The last link of a demolition robot's arm has two 9.53 mm side plates and a floor, and needs an upper web to close it. Distances run along the link from its pivot. The side plates' inner faces are 105.9 mm apart up to 300 mm, close in to 75.9 mm at 590 mm, and stay parallel from there. The floor starts at about 260 mm and curves up; from 456 mm on, its middle lies 47 mm under the pivot line. Cross tubes of 70 mm diameter sit on that line at 797 and 898 mm, and two hoses rise out of the link between 90 and 190 mm. If the chisel jams close to the machine while the turret turns, the link is twisted by up to 5.5 kN·m.

Twist settles this part. Two plates and a floor form an open channel, which is soft in twist; a fourth wall makes it a tube.

I place the web 43 mm above the pivot line, 8 mm clear of the cross tube at 797 mm. At the narrow end the tube encloses about 85 × 93 mm. With 6.35 mm S355 the shear is 5,500,000 / (2 × 85 × 93 × 6.35) = 55 MPa, low enough for welds that are shaken all day.

The web starts at 190 mm, behind the hoses, and ends at 835 mm, past the first cross tube and 28 mm short of the second. It is flat and laser-cut. Its edges follow the side plates, from 105.6 mm wide down to 75.6 mm, with 0.15 mm of play on each side, so it drops in and centres itself. Toward the tip its taper stops it after 0.15 × 290 / 15 = 3 mm, but nothing on it sets its height or keeps it from sliding toward the pivot: until it is tacked, a jig must hold its underside 43 mm above the pivot line and its wide end at 190 mm.

The model, in build123d:

```python
"""Arm 3 top."""

import math
from build123d import *

T3 = 3.04
T5 = 4.76
T6 = 6.35
T10 = 9.53
T13 = 12.7
BEND = {T3: 5, T5: 8, T6: 12, T10: 22, T13: 38}  # inside radius for each plate
ARM_HALF = 62.5
ARM3_TIP_HALF = 47.5
ARM3_TAPER = (300, 590)
ARM3_TOP = ((190, 43), (835, 43))


def rounded_path(corners, closed):
    """Lines through corners (x, y) or (x, y, radius)."""
    points, runs = [Vector(c[0], c[1]) for c in corners], []
    for k, corner in enumerate(corners):
        here = points[k]
        if len(corner) < 3 or not corner[2]:
            runs.append((here, None, here))
            continue
        back, on = (points[k - 1] - here).normalized(), (points[(k + 1) % len(points)] - here).normalized()
        half = math.radians(back.get_angle(on)) / 2
        leg = corner[2] / math.tan(half)
        runs.append((here + back * leg, here + (back + on).normalized() * (corner[2] / math.sin(half) - corner[2]), here + on * leg))
    edges = []
    for k, (start, middle, end) in enumerate(runs):
        edges += [Edge.make_three_point_arc(start, middle, end)] if middle else []
        if closed or k + 1 < len(runs):
            edges.append(Edge.make_line(end, runs[(k + 1) % len(runs)][0]))
    return Wire(edges)


def facing_up(wire):
    face = Face(wire)
    return face if face.normal_at().Z > 0 else -face


def outline(*corners):
    """A sketch through corners (x, y) or (x, y, radius)."""
    return facing_up(rounded_path(corners, True))


def strip(corners, thickness):
    """The section of bent plate that lies to the left of a path through corners (x, y) or (x, y, inside radius)."""
    points, near, far = [Vector(c[0], c[1]) for c in corners], [], []
    lefts = [(b - a).normalized().rotate(Axis.Z, 90) for a, b in zip(points, points[1:])]
    for k, corner in enumerate(corners):
        before, after = lefts[max(k - 1, 0)], lefts[min(k, len(lefts) - 1)]
        shifted = points[k] + (before + after) * (thickness / (1 + before.dot(after)))
        turns_left, radius = before.cross(after).Z > 0, corner[2] if len(corner) > 2 else 0
        near.append((corner[0], corner[1], radius and radius + thickness * turns_left))
        far.append((shifted.X, shifted.Y, radius and radius + thickness * (not turns_left)))
    return outline(*near, *far[::-1])


def keep(sketch, plane=Plane.XY):
    """Trims the piece to an outline."""
    extrude(plane * sketch, 2000, both=True, mode=Mode.INTERSECT)


def arm_three_plan():
    """The inner face of arm 3's side, seen from above."""
    return (-100, ARM_HALF - T10), (ARM3_TAPER[0], ARM_HALF - T10, BEND[T10]), (ARM3_TAPER[1], ARM3_TIP_HALF - T10, BEND[T10]), (1000, ARM3_TIP_HALF - T10)


path = ARM3_TOP

edge = [(x, z - 0.15) for x, z, *_ in arm_three_plan()]
with BuildPart() as web:
    extrude(strip(path, T6), ARM_HALF, both=True)
    keep(outline(*edge, *[(x, -z) for x, z in edge[::-1]]), Plane.XZ)

result = web.part
```
